The battery of a stair-climbing wheelchair, a plastic case 200 mm wide, 100 high and 76 deep that tapers to 198 x 98 at its back and weighs about 2 kg, has to sit on the front of a 25 mm aluminium crossbar and come off by hand for charging. From the centre of the case's back, the crossbar's axis runs level, 6 mm below, and the case has two M5 threads 74 mm to either side and 32 mm below, for thumb screws with 20 mm heads put in from behind. Design the part between bar and case; it must not show beyond the case, it should stand jolts of 5 g in a van, and 1,000 are needed a year.

A jolt of 5 g makes 2 kg weigh about 100 N, acting 38 mm in front of the mounting face. That is little force, but the case needs a broad back to lean on.

I use a flat plate of 3 mm aluminium 6061-T6, laser cut and welded to the crossbar. At 172 x 92 mm it stays 13 mm inside the case's back at each end and 3 mm at top and bottom. A downward jolt tips the case about the plate's lower edge, 14 mm below the screws, and pulls on them with 100 × 38 / 14 = 271 N together. A forward jolt acts at the case's mid-height, 46 mm above that edge, and pulls harder, with 100 × 46 / 14 = 329 N together, which two M5 screws bear easily.

The two holes are 5.5 mm, clear of the M5 screws. They lie 26 mm below the bar's axis, which leaves 3.5 mm between the tube and the thumb screws' heads. The corners have an 8 mm radius.

CAD program (FreeCAD, mm):

```python
"""Battery plate."""

import FreeCAD as App
import Part
from FreeCAD import Vector

PACK_PLATE = (172, 92, 3)
PACK_SCREWS = (74, -32)

length, width, thickness = PACK_PLATE
plate = Part.makeBox(length, width, thickness, Vector(-length / 2, -width / 2, 0))
corners = [e for e in plate.Edges if abs(e.CenterOfMass.z - thickness / 2) < 1e-6]
plate = plate.makeFillet(8, corners)

for side in (-1, 1):
    at = Vector(side * PACK_SCREWS[0], PACK_SCREWS[1], -1)
    plate = plate.cut(Part.makeCylinder(5.5 / 2, thickness + 2, at))

result = plate
Part.show(result)
```
